Five million sample filters a year need a coloured grip that also clamps the rim. The filter is a welded capsule of two natural PP halves. z = 0 is its membrane seat, inlet up.

Follow this rim profile (diameter, z, in mm):

- **Inlet half:** 21.0, 2.7; 24.6, 2.67; 24.6, 2.0.
- **Outlet half:** 25.1, 2.0; 25.6, 2.6; 26.71, 2.6; 26.8, 0; 26.75, −1.5; 21.2, −1.5; 21.0, −2.3.

The outlet half's corners are rounded: 0.2 at the first three points, 0.4 at both points at z = −1.5. Finish flush with the capsule at z = −2.3, and leave both faces open inside 21 mm.

Gloved fingers apply 150 N·mm to the inlet half through this part. At the 10 bar proof pressure the halves part with 452 N, which the weld shares. The sample never touches it, but one 121 °C autoclaving does. Stay within 32 mm across.

Torque needs a bond to the capsule, and clamping needs a lip over each half, so I injection mould the ring in place from purple medical PP. It fuses to the natural PP and needs no glue or snap.

The section is a C. Its upper lip is 1.0 mm thick over the inlet half's back, and its lower lip fills the 0.8 mm rebate. At 29 mm across, the wall outside the rim is about 1.1 mm. The bond on the back alone sees 150/(129 mm² × 11.4 mm) = 0.1 MPa, so I leave out keys.

If the ring took all 452 N, its wall would see 452/94 = 4.8 MPa. The lower lip would see about 452/(π × 26 × 0.8) = 6.9 MPa in shear, with bending on top. That lip is the weak place, and it relies on the weld's share.

The outer edges have 1 mm radii for the fingers. The parting line sits 1 mm above the foot, so the lower radius lies in one mould half.

The model, in OpenSCAD:

```openscad
// Rim ring.

$fn = 96;

DRAFT = 1.0;
DETAIL_DRAFT = 5.0;
// short steps: their draft as a length, and the radius of their corners
LEAN = 0.1;
BLEND = 0.2;
RING_D = 29.0;
RING_H = 6.0;
WINDOW_D = 21.0;
RECESS = 1.0;  // the recess goes down to the inlet face
RING_EDGE = 1.0;
WINDOW_EDGE = 0.4;
SEAM_STEP = 0.05;  // the step is the parting line
FACE = 2.7;  // height of the inlet face at the window
// the outlet's flange, and the ring's lip, which lies flush in a rebate behind it
FLANGE_D = 26.8;
FLANGE_EDGE = 0.4;
LIP_T = 0.8;
WELD_D = 24.0;
WELD_GRIP = 0.3;
RIM_H = 2.0;
FENCE_H = 0.6;
TRAP_W = 0.25;
RING_R = RING_D / 2;
WINDOW_R = WINDOW_D / 2;
FLANGE_R = FLANGE_D / 2;
PLUG_R = WELD_D / 2 + WELD_GRIP;
RING_TOP = FACE + RECESS;
RING_FOOT = RING_TOP - RING_H;
SEAM_Z = RING_FOOT + RING_EDGE;

function rise(run, angle = DRAFT) = run * tan(angle);

function unit(v) = v / norm(v);

// Points of the arc of radius r that rounds corner p between its neighbours a and b.
function arc(a, p, b, r) =
    let (
        u = unit(a - p),
        v = unit(b - p),
        half = acos(u * v) / 2,
        centre = p + unit(u + v) * r / sin(half),
        start = p + u * r / tan(half) - centre,
        from = atan2(start.y, start.x),
        sweep = sign(cross(v, u)) * (180 - 2 * half),
        steps = ceil($fn * abs(sweep) / 360)
    )
    [for (i = [0 : steps]) centre + r * [cos(from + sweep * i / steps), sin(from + sweep * i / steps)]];

// Outline through [r, z] or [r, z, corner radius] points.
function rounded(points) =
    let (n = len(points), flat = [for (p = points) [p.x, p.y]])
    [for (i = [0 : n - 1])
        each is_undef(points[i][2])
            ? [flat[i]]
            : arc(flat[(i + n - 1) % n], flat[i], flat[(i + 1) % n], points[i][2])];

PLUG_BACK = [
    [WINDOW_R, FACE],
    [PLUG_R, FACE - rise(PLUG_R - WINDOW_R)],
    [PLUG_R, RIM_H]
];
FENCE_Z = RIM_H + FENCE_H;
REBATE_Z = RING_FOOT + LIP_T;
FENCE = [
    [PLUG_R + TRAP_W, RIM_H, BLEND],
    [PLUG_R + 2 * TRAP_W, FENCE_Z, BLEND],
    [FLANGE_R - rise(FENCE_Z), FENCE_Z, BLEND]
];
REBATE = [
    [FLANGE_R - rise(-REBATE_Z), REBATE_Z, FLANGE_EDGE],
    [WINDOW_R + LEAN, REBATE_Z, FLANGE_EDGE]
];
FLANGE = concat(FENCE, [[FLANGE_R, 0]], REBATE, [[WINDOW_R, RING_FOOT]]);

heel = RING_R - SEAM_STEP;
flare = WINDOW_R + rise(RECESS, DETAIL_DRAFT);

module ring() {
    rotate_extrude()
        polygon(rounded(concat(
            PLUG_BACK,
            FLANGE,
            [
                [heel - rise(RING_EDGE), RING_FOOT, RING_EDGE],
                [heel, SEAM_Z],
                [RING_R, SEAM_Z],
                [RING_R - rise(RING_TOP - SEAM_Z), RING_TOP, RING_EDGE],
                [flare, RING_TOP, WINDOW_EDGE]
            ]
        )));
}

ring();
```
